- In a hand winch's ratchet, it lets a setting lever turn on the wall independently of the pawl's shaft, which passes through it.
- Datum: the wall's inner face. The wall is 3.5 mm thick with a 14 mm hole.
- The shaft is 9.9 mm. A clip on it sits 2.4 mm inside the datum.
- The lever is 2 mm thick and starts 8.1 mm outside the datum. It has a slot with sides 12.4 mm apart and 14 mm round ends, must slide 4.5 mm along it, and turns 38 degrees either way from the middle.
- A plate fixed to the shaft starts 10.5 mm outside the datum.
- Load from the shaft: about 0.35 kN.
- Never greased inside, and wet. 50,000 a year.

Three things move against this piece, and nobody greases it. Acetal runs dry on steel and doesn't rust. The load is only 350 / (10 × 3.5) = 10 MPa in the wall, so plastic will do.

It is moulded in one piece. A flange of 15.5 by 2 mm stops it inside the wall, 0.4 mm clear of the clip. The barrel starts at 13.9 mm and tapers by 0.55 degrees a side, so that it leaves the mould. It ends in a shoulder 7.9 mm out, which keeps the lever off the wall.

Beyond the shoulder, two flats 12.2 mm apart guide the lever's slot with 0.2 mm of play, so the lever can slide but takes the bush round with it. The end stops 0.2 mm short of the shaft's plate. The bore is 10.1 mm there and widens toward the flange, where the core pin draws out.

CAD program (FreeCAD, mm):

```python
"""Pawl bush. It turns in the far wall and carries the lever, which slides on its flats."""

import math

import FreeCAD as App
import Part
from FreeCAD import Vector

WIDTH = 100
WALL = 3.5
OUTER, INNER = WIDTH / 2, WIDTH / 2 - WALL
PLAY = 0.1
END_PLAY = 0.2
PAWL_SHAFT_D = 10
PAWL_SEAT_D, PAWL_SEAT_AF, PAWL_BUSH_FLANGE_D, PAWL_BUSH_FLANGE_T = 14, 12.4, 15.5, 2
SELECTOR_Y = OUTER + 7
PAWL_BUSH_L = SELECTOR_Y - END_PLAY - INNER
LEVER_Y = OUTER + 4.6
DRAFT = 0.55


def double_d(d, af, length):
    r, y = d / 2, af / 2
    x = math.sqrt(r**2 - y**2)
    edges = [
        Part.Arc(Vector(x, -y, 0), Vector(r, 0, 0), Vector(x, y, 0)).toShape(),
        Part.LineSegment(Vector(x, y, 0), Vector(-x, y, 0)).toShape(),
        Part.Arc(Vector(-x, y, 0), Vector(-r, 0, 0), Vector(-x, -y, 0)).toShape(),
        Part.LineSegment(Vector(-x, -y, 0), Vector(x, -y, 0)).toShape(),
    ]
    return Part.Face(Part.Wire(edges)).extrude(Vector(0, 0, length))


def pawl_bush_bore():
    r = (PAWL_SHAFT_D + PLAY) / 2
    length = PAWL_BUSH_L + PAWL_BUSH_FLANGE_T
    return Part.makeCone(
        r + length * math.tan(math.radians(DRAFT)),
        r,
        length,
        Vector(0, 0, -PAWL_BUSH_FLANGE_T),
    )


d, shoulder = PAWL_SEAT_D - PLAY, LEVER_Y - END_PLAY - INNER
flange = Part.makeCylinder(
    PAWL_BUSH_FLANGE_D / 2, PAWL_BUSH_FLANGE_T, Vector(0, 0, -PAWL_BUSH_FLANGE_T)
)
seat = Part.makeCone(d / 2, d / 2 - shoulder * math.tan(math.radians(DRAFT)), shoulder)
lever_seat = double_d(
    d - 2 * PLAY, PAWL_SEAT_AF - 2 * PLAY, PAWL_BUSH_L - shoulder
).translated(Vector(0, 0, shoulder))
bush = flange.fuse(seat).fuse(lever_seat).cut(pawl_bush_bore())

result = bush
Part.show(result)
```
